The stator core of a servo motor is a stack 70 mm long, made of equal sheets. Design the sheet. Angles are about the shaft.

- Inside turns a ten-pole magnet rotor, 50 mm across, with 0.5 mm of air and about 1 T in the gap. The flux alternates at up to 500 Hz.
- Twelve coils, one to a tooth, each of 60 turns of 0.75 mm wire, are wound in place by a needle from the bore.
- Outside is an aluminium housing bored 90 K7 that is shrunk on hot, over a stack wetted with heat-curing epoxy. It has a groove 4.4 mm wide, out to radius 46.3, at 285 degrees.
- Insulating caps on both ends have four 1.8 mm pegs on an 84 mm circle at 0, 60, 150 and 210 degrees.
- Peak torque is 22.8 N m.
- Volume: 8,000 cores a year.

Eddy losses at 500 Hz call for thin sheet, so I take 0.35 mm M270-35A, 200 to a core. That is 1.6 million sheets a year, which pays for a progressive die. The strip carries a baking varnish that bonds the stack without welds.

The outside is 90.1 mm, which gives the housing a grip of 0.09 to 0.125 mm. The aluminium outgrows the steel by about 0.001 mm a kelvin, so the least grip lasts to some 108 C. Above that the epoxy holds the stack: 22.8 N m over a face 90 mm across and 70 mm long is only 0.03 MPa of shear. The bore is 51 mm. A tooth collects at most the flux of its 13.35 mm pitch, so a 7 mm tooth sees up to 1.9 T. That flux splits two ways behind the tooth, and the ring there is nowhere under 3.6 mm between the peg holes, just over half a tooth.

The slot mouths are 2.6 mm wide for the needle. A 4 mm tongue reaches radius 45.9 and sets the angle in the housing. The 2.2 mm peg holes lie behind teeth, where the ring is widest.

CAD program (CadQuery, mm):

```python
"""Stator lamination."""

import math
import cadquery as cq

TEETH, STATOR_D, STATOR_BORE = 12, 90, 51
STATOR_SHEET = 0.35
TOOTH_W, SLOT_BACK, SHOE_BACK, SLOT_MOUTH, SLOT_R = 7, 40, 27.1, 2.6, 0.7
STATOR_PRESS = 0.1
TONGUE_W = 4
TONGUE_TOP = 45.9
TONGUE_ANGLE = 285
PEG_D = 2.2
PEG_CIRCLE = 84
PEG_ANGLES = [TONGUE_ANGLE + a for a in (-135, -75, 75, 135)]  # uneven and mirrored about the tongue: on either end of the stack a cap fits one way only
HALF_PITCH = 180 / TEETH


def tan(degrees):
    return math.tan(math.radians(degrees))


def polar(radius, degrees):
    return (radius * math.cos(math.radians(degrees)), radius * math.sin(math.radians(degrees)))


def spun(point, degrees):
    """A corner (x, y) turned about the axis."""
    c, s = polar(1, degrees)
    return (point[0] * c - point[1] * s, point[0] * s + point[1] * c)


PEGS = [polar(PEG_CIRCLE / 2, a) for a in PEG_ANGLES]


def slot_corners():
    """Round a slot that lies along x, from one lip to the other."""
    root = SHOE_BACK * tan(HALF_PITCH) - TOOTH_W / 2 / math.cos(math.radians(HALF_PITCH))
    back = spun((SLOT_BACK, TOOTH_W / 2), -HALF_PITCH)
    half = [(SHOE_BACK, -SLOT_MOUTH / 2), (SHOE_BACK, -root), back]
    return [*half, (SLOT_BACK / math.cos(math.radians(HALF_PITCH)), 0), *[(x, -y) for x, y in half[::-1]]]


def slot_punch():
    """A slot with its mouth, which runs on into the bore."""
    inner = STATOR_BORE / 2 - 1
    corners = [(inner, -SLOT_MOUTH / 2), *slot_corners(), (inner, SLOT_MOUTH / 2)]
    return (
        cq.Workplane("XY")
        .polyline(corners)
        .close()
        .extrude(STATOR_SHEET)
        .edges("|Z")
        .filter(lambda e: abs(abs(e.Center().y) - SLOT_MOUTH / 2) > 1e-4)  # the mouth stays sharp
        .fillet(SLOT_R)
    )


tongue = (
    cq.Workplane("XY")
    .center(TONGUE_TOP - 4 / 2, 0)
    .rect(4, TONGUE_W)
    .extrude(STATOR_SHEET)
    .edges("|Z")
    .fillet(0.5)
    .rotate((0, 0, 0), (0, 0, 1), TONGUE_ANGLE)
)

lamination = (
    cq.Workplane("XY")
    .circle((STATOR_D + STATOR_PRESS) / 2)
    .extrude(STATOR_SHEET)
    .union(tongue)
    .cut(cq.Workplane("XY").circle(STATOR_BORE / 2).extrude(STATOR_SHEET))
    .cut(cq.Workplane("XY").pushPoints(PEGS).circle(PEG_D / 2).extrude(STATOR_SHEET))
)

punch = slot_punch()
for i in range(TEETH):
    lamination = lamination.cut(punch.rotate((0, 0, 0), (0, 0, 1), HALF_PITCH + i * 360 / TEETH))

result = lamination
```
